This plate is the lower half of the clamp that holds four rotor arms to a quadcopter's body. Its tail carries the video transmitter. Datum: centre line x = 0, y toward the tail, mm.

- Arms lie on top, 14.7 wide at the root. Front ones point 11° ahead of sideways, rear ones 46° behind it.
- Arm screws, M3: (±38.3, -80.7) and (±33.2, 5.1). The clamp ends 5 outboard of them.
- More M3 screws from below: (±10.3, -88), (±10.3, -3.2), (±12.7, 76), and a 30.5 square centred at y = -43.
- Transmitter: M2 on a 25 square centred at y = 38.2. Other types use 20 (M2) or 30.5 (M3). It needs air from below.
- Panel pegs, 2.3 across and 1.8 long, enter from above at (±12.8, 11.7) and (±12.8, 64.7).
- Load: 28.8 N upward on a rear arm, 126.3 outside the clamp.
- 3,000 a year; no carbon fibre.

The thrust levers the arm's root down onto this plate. From the clamp's edge to the screw at (10.3, -3.2) is 26.8 mm along the arm, so that screw takes at most 28.8 x 126.3 / 26.8 = 136 N. Under a 5.7 mm head that is about 8 MPa, which phenolic laminate bears easily.

The plate is flat, 3 mm thick, and routed in one piece. Four tongues follow the arms out to the clamp's ends. Between them the waist narrows to 38 mm, which still holds the 30.5 mm square.

The frame's M3 screws get 3.2 mm holes. The peg holes are blind, 2.5 mm across and 2 mm deep, so the pegs don't bottom and 1 mm of plate closes them from below. All three transmitter patterns are drilled. The 30.5 mm pattern has 3.2 mm holes too, as 3 mm ones would leave its M3 screws no play; 1.2 mm of plate remains between each and the M2 hole beside it.

Eight vents lie round the transmitter, and two more in the nose save mass. Their tightest corners have a radius of 1.1 mm, so a 2 mm cutter can make them.

The part in FreeCAD (millimetres):

```python
"""Bottom plate."""

import math
import FreeCAD as App
import Part
from FreeCAD import Vector

BOTTOM_T = 3
M3_CLEAR = 3.2
M2_CLEAR = 2.2
FRONT = ((135, -99.5), -11, -1)
REAR = ((124.4, 99.5), 46, 1)
ROOT_W = 14.7
LOBE = {FRONT: 93.5, REAR: 126.3}  # from the motor axis to where the plates begin to clamp the arm
LOBE_SCREW = 5  # further in than the lobe's end
STACK_Y, STACK_PITCH = -43, 30.5  # controller stack, 30.5 square, M3
FRONT_POST, MID_POST, REAR_POST = (10.3, -88), (10.3, -3.2), (12.7, 76)
VTX_Y, VTX_PITCH = 38.2, 25  # video transmitter, 25 square, M2
SPARE_PATTERNS = [(30.5, M3_CLEAR), (20, M2_CLEAR)]  # other transmitters: pitch, hole
BOTTOM_TAIL = [(0, 73.5, 18), (12, 83, 1.5), (18.8, 83, 2), (18.8, 50, 2), (16, 47, 2), (16, 29, 2), (18.8, 26, 2), (18.8, 0.7, 1.7)]
BOTTOM_WAIST = [(26.5, -12.4, 4), (26.5, -19, 3), (19, -34, 6), (19, -52, 6), (26, -66, 4), (27.5, -71.1, 4)]
BOTTOM_NOSE = [(21, -84.8, 2), (17.5, -88.5, 2), (14.5, -93.5, 2)]
BOTTOM_VENTS = [
    [(4.5, 50, 1.1), (7, 50, 1.1), (12, 57.5, 1.1), (4.5, 59, 1.1)],
    [(6.5, 38.2, 1.1), (12.8, 31.5, 1.1), (12.8, 45, 1.1)],
    [(5.5, 24, 1.1), (5.5, 17.5, 1.1), (12.5, 19.5, 1.1)],
    [(3.8, 5.5, 1.1), (8, 5.5, 1.1), (8, 11, 1.1), (3.8, 11, 1.1)],
    [(5, -74, 1.1), (5, -78, 1.1), (11, -78, 2), (17.5, -73, 1.1), (15.5, -70, 1.1), (10, -74, 2)],
]
PEG = (12.8, 26.5)
PEG_HOLE = 2.5
PEG_DEEP = 2


def outline(corners):
    """A face through corners (x, y, radius)."""
    arcs = []
    for before, (x, y, radius), after in zip(corners[-1:] + corners[:-1], corners, corners[1:] + corners[:1]):
        corner = Vector(x, y, 0)
        u = (Vector(before[0], before[1], 0) - corner).normalize()
        v = (Vector(after[0], after[1], 0) - corner).normalize()
        half = u.getAngle(v) / 2
        setback = radius / math.tan(half)
        middle = (u + v).normalize() * (radius / math.sin(half) - radius)
        arcs.append((corner + u * setback, corner + middle, corner + v * setback))
    edges = []
    for arc, following in zip(arcs, arcs[1:] + arcs[:1]):
        edges.append(Part.Arc(*arc).toShape())
        edges.append(Part.LineSegment(arc[2], following[0]).toShape())
    return Part.Face(Part.Wire(edges))


def across_x(corners):
    return [(-c[0], *c[1:]) for c in corners]


def across_y(corners):
    return [(c[0], -c[1], *c[2:]) for c in corners]


def both_sides(corners):
    """A whole outline, or all places, from those on the +x side."""
    return corners + across_x([c for c in corners[::-1] if c[0]])


def both_ends(corners):
    return corners + across_y([c for c in corners[::-1] if c[1]])


def square(y, pitch):
    return both_sides([(pitch / 2, y + pitch / 2), (pitch / 2, y - pitch / 2)])


def on_arm(arm, along, across=0, *more):
    """A place on an arm of the +x side: outward from its motor, and across, toward the tail where horn is 1 and toward the nose where it is -1."""
    (x, y), sweep, horn = arm
    c, s = math.cos(math.radians(sweep)), math.sin(math.radians(sweep))
    return (x + along * c - horn * across * s, y + along * s + horn * across * c, *more)


def lobe(arm):
    """The plates' tongue on an arm, from the tail side to the nose side."""
    end, horn = LOBE[arm], arm[2]
    return [on_arm(arm, *c) for c in both_ends([(-end - 2.3, horn * ROOT_W / 2, 2), (-end, horn * 4.5, 2)])]


def hole(x, y, d, bottom=-1):
    """A cutter from bottom up through the plate's top."""
    return Part.makeCylinder(d / 2, BOTTOM_T + 1 - bottom, Vector(x, y, bottom))


LOBE_SCREWS = {arm: on_arm(arm, -LOBE[arm] - LOBE_SCREW) for arm in (FRONT, REAR)}
STACK_SCREWS = square(STACK_Y, STACK_PITCH)
SHORT_POSTS, LONG_POSTS = both_sides([FRONT_POST, MID_POST]), both_sides([REAR_POST])
PEGS = both_sides([(PEG[0], VTX_Y + end * PEG[1]) for end in (1, -1)])

up = Vector(0, 0, BOTTOM_T)
plate = outline(both_sides(BOTTOM_TAIL + lobe(REAR) + BOTTOM_WAIST + lobe(FRONT) + BOTTOM_NOSE)).extrude(up)

cutters = []
for vent in BOTTOM_VENTS:
    cutters += [outline(vent).extrude(up), outline(across_x(vent)).extrude(up)]
for x, y in both_sides(list(LOBE_SCREWS.values())) + STACK_SCREWS + SHORT_POSTS + LONG_POSTS:
    cutters.append(hole(x, y, M3_CLEAR))
for pitch, d in [(VTX_PITCH, M2_CLEAR), *SPARE_PATTERNS]:
    cutters += [hole(x, y, d) for x, y in square(VTX_Y, pitch)]
cutters += [hole(x, y, PEG_HOLE, BOTTOM_T - PEG_DEEP) for x, y in PEGS]

result = plate.cut(cutters)
Part.show(result)
```
